The underside of a survey drone's right wing is a light outer skin, backed by ribs and a foam lattice, that sees about 600 Pa in a 3 g turn. With the datum at the root's trailing edge, the panel is 1,150 mm long with a straight trailing edge, and its chord is 309 mm at the root, 269 mm at 400 mm out, 221 mm at 800 mm and 170 mm at 1,000 mm, closing to a rounded tip. A flat-topped boom bolts on 310 mm out, with M5 bolts 230 and 78 mm ahead of the trailing edge and a 20 mm cable grommet at 150 mm; a servo lid of 72 x 52 mm sits flush about 510 mm out and 126 mm ahead, turned 2°, and an aileron fills the trailing edge from 452 to 988 mm with a chord of 67 to 50 mm. The maker builds 300 wings of this hand a year.

Ribs and foam carry the shape, so this skin can be thin. I vacuum-form it from ABS to 0.8 mm, in one piece from root to tip. A forming tool is affordable at 300 a year, and openings are routed afterwards.

The boom and the servo lid both want a flat seat. I choose a section that is flat from 16 % of the chord back to the trailing edge. The front boom bolt lies at 17 %, so both bolts are on the flat part.

The bolt holes are 5.5 mm and the cable hole 20 mm. The lid's opening is 73 x 53 mm, which leaves a 0.5 mm seam. The aileron's cut-out has 1.5 mm of air at each end and rounded corners, where a sharp one would start a crack.

At the nose the skin curves up to meet the upper one on a plane tilted by 2°.

CAD program (build123d, mm):

```python
"""Right wing bottom."""

import math
from bisect import bisect
from collections import namedtuple
from functools import cache
from itertools import accumulate
from build123d import *

SPAN = 2500
ROOT_X = 100  # face on which wing and pod meet
BOOM_X = 410
SKIN = 0.8  # wing and tail
GLUE = 0.1  # bond line
BUTT = 0.075  # from a shell's rim to the parting
SEAM = 0.5  # gap round hatches and lids
CLEAR = {2: 2.4, 3: 3.4, 4: 4.5, 5: 5.5}  # clearance holes, ISO 273 medium
PANEL = SPAN / 2 - ROOT_X
CHORDS = [(0, 309), (200, 288), (400, 269), (600, 250), (800, 221), (900, 199), (1000, 170), (1070, 139), (1110, 110), (1135, 74), (1146, 40), (PANEL, 15)]
WING_STATIONS = [*range(0, 801, 100), 880, 950, 1005, 1045, 1075, 1098, 1115, 1127, 1136, 1142, 1146, 1148.5, PANEL]
FOIL_TOP = [(0, 3.5), (0.4, 4.6), (1.25, 5.5), (2.5, 6.45), (5, 7.85), (10, 9.6), (20, 11.3), (30, 11.7), (40, 11.3), (50, 10.3), (60, 8.8), (68, 7.2)]
FOIL_BOTTOM = [(0, 3.5), (0.4, 2.55), (1.25, 1.93), (2.5, 1.45), (5, 0.87), (10, 0.25), (16, 0)]
INCIDENCE = math.degrees(math.atan(FOIL_TOP[0][1] / 100))
WEDGE = math.degrees(math.atan(FOIL_TOP[-1][1] / (100 - FOIL_TOP[-1][0])))  # of all trailing edges
BOOM_STATION = BOOM_X - ROOT_X
BOLT_Y = (230, 78)
BOLT_WELL = 12
DUCT_Y, DUCT_D = 150, 20  # the looms' way from wing to boom
Flap = namedtuple("Flap", "x0 x1 c0 c1 horn")
AILERON, RUDDERVATOR = Flap(452, 988, 67, 50, 530), Flap(11.5, 376.5, 52, 52, 300)
END_GAP, HINGE_GAP = 1.5, 0.8
HINGE_THICK = 0.5
HORN_PIN = (-11, -23)
ARM = 16
LINK = 61
SERVO_RISE = 5.4
BAY_AT = (-22, 7)
LID = (72, 52)
TAIL_HALF = 8
CHORD = Rot(INCIDENCE, 0, 0)  # the parting of the wing's skins
OUTWARD = Location(Plane.YZ)  # turns z outboard
FLAP_FRAME = {AILERON: Rot(WEDGE, 0, 0), RUDDERVATOR: Rot(WEDGE / 2, 0, 0)}  # under the upper skin
BAY_FLOOR = {AILERON: GLUE, RUDDERVATOR: -TAIL_HALF}


def tan(degrees):
    return math.tan(math.radians(degrees))


def between(rows, at):
    """The row at a station, on curves that pass through the given rows and never overshoot them."""
    rows = sorted(rows)
    k = min(max(bisect([r[0] for r in rows], at) - 1, 0), len(rows) - 2)

    def rate(i):
        return [(v - u) / (rows[i + 1][0] - rows[i][0]) for u, v in zip(rows[i], rows[i + 1])]

    def slope(i):
        if i in (0, len(rows) - 1):
            return rate(min(i, len(rows) - 2))
        g, h = rows[i][0] - rows[i - 1][0], rows[i + 1][0] - rows[i][0]
        return [3 * (g + h) / ((2 * h + g) / p + (h + 2 * g) / q) if p * q > 0 else 0 for p, q in zip(rate(i - 1), rate(i))]

    step = rows[k + 1][0] - rows[k][0]
    t = (at - rows[k][0]) / step
    return [(1 + 2 * t) * (1 - t) ** 2 * a + t * (1 - t) ** 2 * step * p + t * t * (3 - 2 * t) * b + t * t * (t - 1) * step * q
            for a, b, p, q in zip(rows[k], rows[k + 1], slope(k), slope(k + 1))]


def foil_side(chord, table, out):
    """Points along one side of the wing section from nose to trailing edge, and the curve through all but the last."""
    way = 1 if table is FOIL_TOP else -1
    points = [Vector(chord * (1 - u / 100), chord * v / 100) for u, v in table] + [Vector(0, 0)]
    first, last = Vector(0, way), -points[-2].normalized()
    inner = [((b - a) / (b - a).length ** 2 + (c - b) / (c - b).length ** 2).normalized() for a, b, c in zip(points, points[1:], points[2:-1])]
    run = [0, *accumulate((b - a).length for a, b in zip(points, points[1:-1]))]
    points = [p + Vector(t.Y, -t.X) * (way * out) for p, t in zip(points, [first, *inner, last, last])]
    return points, Edge.make_spline(points[:-1], [first * run[-1], last * run[-1]], parameters=[round(r / run[-1], 6) for r in run], scale=False)


def chord_at(x):
    return between(CHORDS, x)[1]


def wing_section(x, out=0, run_out=0):
    """The room between the wing's skins at x; grown by out, with a round trailing edge, it closes the skin's tip."""
    (top, upper), (bottom, lower) = (foil_side(chord_at(x), table, out) for table in (FOIL_TOP, FOIL_BOTTOM))
    if out <= 0:
        end = Vector(-out / tan(WEDGE / 2), -out)
        return Face(Wire([upper, Edge.make_line(top[-2], end), Edge.make_line(end, bottom[-2]), lower]))
    a, b, c = (p - Vector(run_out, 0) for p in (top[-1], Vector(-out, 0), bottom[-1]))
    return Face(Wire([upper, Edge.make_line(top[-2], a), Edge.make_three_point_arc(a, b, c), Edge.make_line(c, bottom[-2]), lower]))


def wing_height(x, y):
    return chord_at(x) * between(FOIL_TOP, 100 * (1 - y / chord_at(x)))[1] / 100


def skin_section(x, table):
    """One wing skin's section at x, about the parting."""
    inner, inside = foil_side(chord_at(min(x + SKIN / 2, PANEL)), table, 0)
    outer, outside = foil_side(chord_at(x), table, SKIN)
    end = Vector(-SKIN, -SKIN * tan(INCIDENCE))
    rim = Wire.make_polygon([inner[-2], inner[-1], end, outer[-1] + end, outer[-2]], close=False)
    return CHORD.inverse() * Pos(x, 0, 0) * OUTWARD * Wire([inside, *rim.edges(), outside, Edge.make_line(outer[0], inner[0])])


def flap_chord(flap, x):
    return flap.c0 + (flap.c1 - flap.c0) * (x - flap.x0) / (flap.x1 - flap.x0)


def hinge_frame(flap):
    """On the hinge line at the horn, x along the line, in the control surface's frame."""
    return Pos(flap.horn, flap_chord(flap, flap.horn), -HINGE_THICK / 2) * Rot(0, 0, math.degrees(math.atan2(flap.c1 - flap.c0, flap.x1 - flap.x0)))


Linkage = namedtuple("Linkage", "hinge pin servo bay link")


@cache
def linkage(flap):
    """Where hinge, horn pin, servo, servo bay and pushrod lie in the wing or fin. All pins are parallel to the hinge."""
    hinge = FLAP_FRAME[flap] * hinge_frame(flap)
    axis, pin = hinge.x_axis.direction, (hinge * Pos(0, *HORN_PIN)).position
    ahead = Vector(0, 0, 1).cross(axis).normalized()
    up = axis.cross(ahead)
    rise = BAY_FLOOR[flap] + SERVO_RISE - ARM - pin.Z
    eye = pin + up * rise + ahead * math.sqrt(LINK ** 2 - rise ** 2)
    shaft = eye + up * ARM
    return Linkage(hinge, hinge * Pos(0, *HORN_PIN), Location(Plane(shaft, axis, up)),
                   Location(Plane((shaft.X, shaft.Y, BAY_FLOOR[flap]), ahead.cross(Vector(0, 0, 1)), (0, 0, 1))),
                   Location(Plane(eye, axis, pin - eye)))


def aileron_notch(top):
    """What is cut from a wing skin for the aileron, seen square to the parting."""
    def edge(x):
        at = (FLAP_FRAME[AILERON] * Pos(x, flap_chord(AILERON, x) + HINGE_GAP / 2, 0)).position
        return x, (CHORD.inverse() * Pos(x, at.Y, at.Z * top)).position.Y + (not top)
    x0, x1 = AILERON.x0 - END_GAP, AILERON.x1 + END_GAP
    with BuildSketch() as notch:
        Polygon((x0, -10), (x1, -10), edge(x1), edge(x0), align=None)
        fillet(notch.vertices(), END_GAP)
    return notch.face()


def skin_spot(y, top=False):
    """A place on the boom's line, seen square to the parting."""
    return BOOM_STATION, (CHORD.inverse() * Pos(0, y, wing_height(BOOM_STATION, y) * top)).position.Y


def lid_opening(place):
    with BuildSketch() as opening:
        at = (place * Pos(*BAY_AT)).position
        with Locations((at.X, at.Y)):
            RectangleRounded(LID[0] + 2 * SEAM, LID[1] + 2 * SEAM, 4 + SEAM, rotation=place.orientation.Z)
    return opening.face()


def wing_openings(top):
    with BuildSketch() as openings:
        with Locations(*(skin_spot(y, top) for y in BOLT_Y)):
            Circle((BOLT_WELL if top else CLEAR[5]) / 2)
        if not top:
            with Locations(skin_spot(DUCT_Y)):
                Circle(DUCT_D / 2)
            add(lid_opening(CHORD.inverse() * linkage(AILERON).bay))
    return openings.sketch


def wing_skin(top):
    with BuildPart() as skin:
        add(Solid.make_loft([skin_section(x, FOIL_TOP if top else FOIL_BOTTOM) for x in WING_STATIONS]))
        extrude(CHORD.inverse() * Pos(PANEL, 0, 0) * OUTWARD * wing_section(PANEL, SKIN / 2), 1.5 * SKIN, dir=(-1, 0, 0))
        split(bisect_by=Plane.XY.offset(BUTT if top else -BUTT), keep=Keep.TOP if top else Keep.BOTTOM)
        with BuildSketch():
            add([aileron_notch(top), wing_openings(top)])
        extrude(amount=40, both=True, mode=Mode.SUBTRACT)
    return skin.part


@cache
def make_right_wing_bottom():
    return wing_skin(False)


result = make_right_wing_bottom()
```
